- Guides a 16 mm track roller, 7.8 mm wide, both ways along the path that a pick and place tool copies.
- Datum: motor shaft axis, seen from the front, X right, Y up.
- Stations at (±37.5, −22); straight up from there to Y 0; highest point (0, 41.5). The roller overruns each station by up to 5.5 mm.
- The arm that drives the roller can only hold it between 37 and 47 mm from the shaft. The arm sweeps 14 mm in front of the back plate, the roller 4.2 to 12.1 mm.
- Back plate behind: M5 threads at (±42, 45) and (±48, −42), 5 mm dowels at (0, 26) and (0, −42). Screws for two rubber stops pass at (±23.5, −45.4).
- A 32 mm hub turns at the datum.
- Up to 100 N on the roller, 7 million cycles a year, greased, indoors.
- 300 a year, at low cost.

With 100 N on a 16 mm roller the track sees less than 300 MPa, but millions of times, so it must be hard. Wear plate at 450 HB is bought hard and milled as it is. That saves hardening, the distortion it brings, and grinding.

The groove is 16.03 mm wide and cut right through the 12 mm plate, which leaves 2 mm to the arm. From each leg an arc of 60 mm radius leads into a crown arc of about 37 mm. The arcs meet tangentially, so the roller's direction never jumps, and it stays 37.5 to 43.5 mm from the shaft in normal travel.

The through groove nearly cuts the middle free, so 16.5 mm of plate below the leg ends ties it on. Screw heads are counterbored, out of the arm's way. Track and dowel holes are finished in one set-up, which ties the path to the shaft.

CAD program (CadQuery, mm):

```python
"""Cam plate."""

from math import atan2, cos, degrees, radians, sin
import cadquery as cq

CLEAR = {3: 3.4, 4: 4.5, 5: 5.5, 6: 6.6, 8: 9.0}
CBORE = {4: (7.5, 4.5), 5: (9.5, 5.5), 6: (11, 6.5)}  # diameter, depth
EDGE = 0.3  # mouths of the dowel holes
LEAD_IN = 0.5  # front edges of outline and groove, mouth of the hub bore
STROKE = 75
CROWN, LEG = 41.5, 22  # above and below the shaft
BLEND_R = 60  # eases the legs into the crown
RUN_OUT = 5.5  # groove beyond the working stroke, for the pads to give in
LEG_X = STROKE / 2
BLEND_X = BLEND_R - LEG_X
CROWN_R = (BLEND_R**2 - BLEND_X**2 - CROWN**2) / (2 * (BLEND_R - CROWN))
BLEND_ANGLE = degrees(atan2(CROWN - CROWN_R, BLEND_X))
STOP_ANGLE = 122  # the arm meets its pads
ROLLER_D = 16
TRACK_W = ROLLER_D + 0.03
HUB_BORE = 35
DOWELS = [(0, 26), (0, -42)]  # through cam and back plate into the motor plate
CAM_W, CAM_T, CAM_TOP, CAM_BOTTOM, CAM_R, CAM_FOOT_R = 114, 12, 60, -52, 20, 5
CAM_SCREWS = [(-42, 45), (42, 45), (48, -42), (-48, -42)]
ARM_W = 28
PAD_D = 24
PAD_ALONG = 44
PAD_OFF = (ARM_W + PAD_D) / 2
PAD_X = PAD_ALONG * sin(radians(STOP_ANGLE)) + PAD_OFF * cos(radians(STOP_ANGLE))
PAD_Y = PAD_ALONG * cos(radians(STOP_ANGLE)) - PAD_OFF * sin(radians(STOP_ANGLE))
PADS = [(PAD_X, PAD_Y), (-PAD_X, PAD_Y)]


def blend_end(radius):
    """Where a blend of this radius meets the crown, on the right."""
    angle = radians(BLEND_ANGLE)
    return radius * cos(angle) - BLEND_X, radius * sin(angle)


def groove(width, depth):
    """The inverted U: two legs, two blends and the crown, with round ends."""
    r = width / 2
    foot = -LEG - RUN_OUT
    outer, inner = LEG_X + r, LEG_X - r
    outer_x, outer_y = blend_end(BLEND_R + r)
    inner_x, inner_y = blend_end(BLEND_R - r)
    return (
        cq.Workplane("XY")
        .moveTo(outer, foot)
        .lineTo(outer, 0)
        .tangentArcPoint((outer_x, outer_y), relative=False)
        .threePointArc((0, CROWN + r), (-outer_x, outer_y))
        .tangentArcPoint((-outer, 0), relative=False)
        .lineTo(-outer, foot)
        .threePointArc((-LEG_X, foot - r), (-inner, foot))
        .lineTo(-inner, 0)
        .tangentArcPoint((-inner_x, inner_y), relative=False)
        .threePointArc((0, CROWN - r), (inner_x, inner_y))
        .tangentArcPoint((inner, 0), relative=False)
        .lineTo(inner, foot)
        .threePointArc((LEG_X, foot - r), (outer, foot))
        .close()
        .extrude(depth)
    )


plate = (
    cq.Workplane("XY")
    .box(CAM_W, CAM_TOP - CAM_BOTTOM, CAM_T, centered=(True, True, False))
    .translate((0, (CAM_TOP + CAM_BOTTOM) / 2, 0))
    .edges("|Z and >Y")
    .fillet(CAM_R)
    .edges("|Z and <Y")
    .fillet(CAM_FOOT_R)
    .cut(groove(TRACK_W, CAM_T))
)

# hub bore, then all front edges
plate = (
    plate.faces(">Z")
    .workplane(origin=(0, 0, 0))
    .hole(HUB_BORE)
    .faces(">Z")
    .edges()
    .chamfer(LEAD_IN)
)

# dowel holes, the smallest circles so far, chamfered at both mouths
plate = (
    plate.faces(">Z")
    .workplane(origin=(0, 0, 0))
    .pushPoints(DOWELS)
    .hole(5)
    .edges(cq.selectors.RadiusNthSelector(0))
    .chamfer(EDGE)
)

result = (
    plate.faces(">Z")
    .workplane(origin=(0, 0, 0))
    .pushPoints(CAM_SCREWS)
    .cboreHole(CLEAR[5], *CBORE[5])
    .faces(">Z")
    .workplane(origin=(0, 0, 0))
    .pushPoints(PADS)
    .hole(CLEAR[5])
)
```
